The pivot of a toy balance is a loose steel pin, 4 mm in diameter and 40 mm long, that reaches into two wooden uprights. Each upright is 9 mm thick with a 10 mm hole right through, and their inner faces are 28 mm apart. We need a cap for each hole that carries the pin's end, keeps the pin from coming out and leaves nothing sharp to touch. One cap is fixed to the pin; the other only receives it. A bearing sleeve 27 mm long turns on the pin between the uprights and must keep some end play. Children will pull the caps with 90 N and twist them with 0.34 N m. That makes 40,000 caps a year.

Beech suits this: it turns cleanly from rod and glues well to a wooden upright. The head is painted and the shank left bare for the glue.

The shank is 9.9 mm in diameter, which leaves 0.1 mm for glue in the 10 mm hole. At 8.8 mm long it ends 0.2 mm short of the upright's inner face, so the sleeve has 28.4 − 27 = 1.4 mm of end play. A 90 N pull gives 90 / (π × 9.9 × 8.3) = 0.35 MPa in the glue, and the twist gives less.

The pin's hole is 4.1 mm wide and blind, 6.5 mm deep. Between the floors of two such holes there is 41.4 mm, so the 40 mm pin is shut in but never jams the caps apart.

The head is 16 mm across and 10 mm long. It covers the hole with a 3 mm lip all round, and its outer edge is rounded 1 mm. Small chamfers on the shank and the hole help them start.

The part in FreeCAD (millimetres):

```python
"""Pivot cap."""

import FreeCAD as App
import Part
from FreeCAD import Vector

EDGE = 1  # radius of the edges that a hand meets
GLUE_GAP, LEAD_IN = 0.1, 0.5  # of the shank and the pin's hole: gap on the diameter, chamfer
PIN_D = 4
CAP_D, CAP_L = 16, 10  # the rear cap matches the front one
SHANK_HOLE, CAP_SHANK = 10, 8.8
PEG_BORE, PEG_HOLE = PIN_D + GLUE_GAP, 6.5  # the pin's hole in the shank: diameter, depth

d = CAP_D
length = CAP_L
shank = CAP_SHANK

cap = Part.makeCylinder(d / 2, length, Vector(0, 0, -length))
cap = cap.makeFillet(EDGE, [e for e in cap.Edges if e.BoundBox.ZMax < -length / 2])

stem = Part.makeCylinder((SHANK_HOLE - GLUE_GAP) / 2, shank)
stem = stem.makeChamfer(LEAD_IN, [e for e in stem.Edges if e.BoundBox.ZMin > shank / 2])

bore = Part.makeCylinder(PEG_BORE / 2, PEG_HOLE, Vector(0, 0, shank - PEG_HOLE))
countersink = Part.makeCone(
    PEG_BORE / 2, PEG_BORE / 2 + LEAD_IN, LEAD_IN, Vector(0, 0, shank - LEAD_IN)
)

turned = cap.fuse(stem).cut(bore.fuse(countersink)).removeSplitter()

result = turned
Part.show(result)
```
